- Shelf at the end of a folding mast. It carries an underwater lamp on top and a rubber rest below.
- Datum: the lamp's axis; x towards the mast's pivot, y outward.
- Lamp: base 64 mm across, head 66 mm across, 64 mm high, 0.5 kg, with two M6 holes, 10 mm deep, at y = 17 and -17.
- The mast ends in two upright steel plates, 6 mm thick, that start at x = 42 and run on past x = 120. They span y = -26 to -20 and y = 14 to 20, and stand on the shelf's top.
- Rest: 30 mm across, at x = 62, y = -9, with an M8 hole 10 mm deep, screwed on from above.
- A knock on the lamp: 350 N.
- Rain, sewage, hosing.
- 60 a year.

A knock on the lamp bends the shelf where the plates start. It is worst on the far rim of the lamp's head, 42 + 33 = 75 mm out and 64 + 4 = 68 mm above the middle of the sheet. Its lever there is up to √(75² + 68²) = 101 mm: 350 x 101 / (62 x 8² / 6) = 53 MPa. That is low for grade 304, which yields at about 210 MPa. The 8 mm also suit the screws: a stock 16 mm screw reaches 8 mm into holes that are 10 mm deep, for lamp and rest alike.

The outline joins two shapes. A disc of 72 mm carries the lamp, with 4 mm to spare round its base. A rectangle, 80 x 62 mm, runs from the lamp's axis back under the plates. It leaves 38 mm of each plate to weld, and 8 mm outside them for the bead.

Three holes do the rest: two of 6.6 mm for the lamp and one of 9 mm for the rest, which lies between the plates where a key can reach it. The piece is flat, so the laser makes all of it.

CAD program (build123d, mm):

```python
"""Lamp tray. Drawn in the machine's x and y: the lamp's axis stands at LAMP, not at the origin. The underside lies at z = 0."""

import math
from build123d import *

RIGHT, LEFT = SIDES = (-1, 1)
CLEAR = {3: 3.4, 6: 6.6, 8: 9, 10: 11, 12: 13.5}  # clearance holes
MAST_W = 150
TRAY_T = 8
BUFFER = (-728, 144)
LAMP = (-790, 153)
LAMP_SCREW = 17


def polar(r, angle, at=(0, 0)):
    return (at[0] + r * math.cos(math.radians(angle)), at[1] + r * math.sin(math.radians(angle)))


def heading(a, b):
    return math.degrees(math.atan2(b[1] - a[1], b[0] - a[0]))


def wrap(*circles):
    """The outline of a taut band round circles (x, y, r), which are given anticlockwise."""
    pairs = list(zip(circles, circles[1:] + circles[:1]))
    normals = [heading(a, b) - math.degrees(math.acos((a[2] - b[2]) / math.dist(a[:2], b[:2]))) for a, b in pairs]
    with BuildSketch() as shape:
        with BuildLine():
            for (a, b), normal, after in zip(pairs, normals, normals[1:] + normals[:1]):
                Line(polar(a[2], normal, a), polar(b[2], normal, b))
                CenterArc(b[:2], b[2], normal, (after - normal) % 360)
        make_face()
    return shape.face()


def holes(points, d):
    """Round holes in the sketch that is open."""
    for x, y in points:
        add(Pos(x, y) * Face(Wire.make_circle(d / 2)), mode=Mode.SUBTRACT)


MAST_KNEE = -668
side = LEFT
seats = [(*LAMP, 36)]

with BuildPart() as shelf:
    with BuildSketch():
        with Locations(((LAMP[0] + MAST_KNEE - 42) / 2, side * MAST_W)):
            RectangleRounded(MAST_KNEE - 42 - LAMP[0], 62, 4)
        circles = [(x, side * w, r) for x, w, r in seats]
        if len(circles) > 1:
            add(wrap(*circles))
        with Locations(circles[0][:2]):
            Circle(circles[0][2])
        holes([(x, y + s * LAMP_SCREW) for x, y, _ in circles for s in SIDES], CLEAR[6])
        holes([(BUFFER[0], side * BUFFER[1])], CLEAR[8])
    extrude(amount=TRAY_T)

result = shelf.part
```
